A 35 W switch chip on an upright board needs cooling. The server has four such boards, so 16,000 sinks a year.

Take the centre of the chip's top face as datum:
- Chip: 42 × 42 mm, its face 3 mm off the board
- Board holes for 3 mm sprung push pins, seen facing the chip with the air coming from the right: one 18 mm upstream and 32 mm up, the other 18 mm downstream and 32 mm down
- Pin heads: 5.5 mm across
- Nearest parts of the neighbouring card: 27 mm away from the chip's face

Air arrives at up to 35 °C and about 3 m/s, parallel to the board. The chip must stay below 95 °C.

Air flows one way only, so straight fins will do, and a sawn extrusion in aluminium 6063 gives them with no tooling but the die.

The base is 50 mm along the air, 74 mm across it and 3 mm thick. Nine fins of 1.4 mm stand on it at 6.5 mm pitch, 22 mm high. The total of 25 mm leaves 2 mm to the neighbouring card.

Fins and base offer about 0.023 m². At 30 W/m²K, 35 W gives a rise of 35 / (30 × 0.023) = 51 K, so the base reaches about 86 °C. That leaves 9 K for the joint to the chip, which must be tested.

The width of 74 mm comes from the pins. Their two 3.2 mm holes lie outside the last fins, so the heads sit on flat metal and no fin has to be milled away. Drilling is the only work after the saw.

CAD program (CadQuery, mm):

```python
"""Switch sink."""

import cadquery as cq

SWITCH_CHIP = (0, 95)
SWITCH_PINS = ((-18, 63), (18, 127))

base = (
    cq.Workplane("XY")
    .rect(50, 74)
    .extrude(3)
    .pushPoints([(u - SWITCH_CHIP[0], v - SWITCH_CHIP[1]) for u, v in SWITCH_PINS])
    .circle(3.2 / 2)
    .cutThruAll()
)

fins = (
    cq.Workplane("XY", origin=(0, 0, 3))
    .rarray(1, 6.5, 1, 9)
    .rect(50, 1.4)
    .extrude(25 - 3)
)

result = base.union(fins)
```
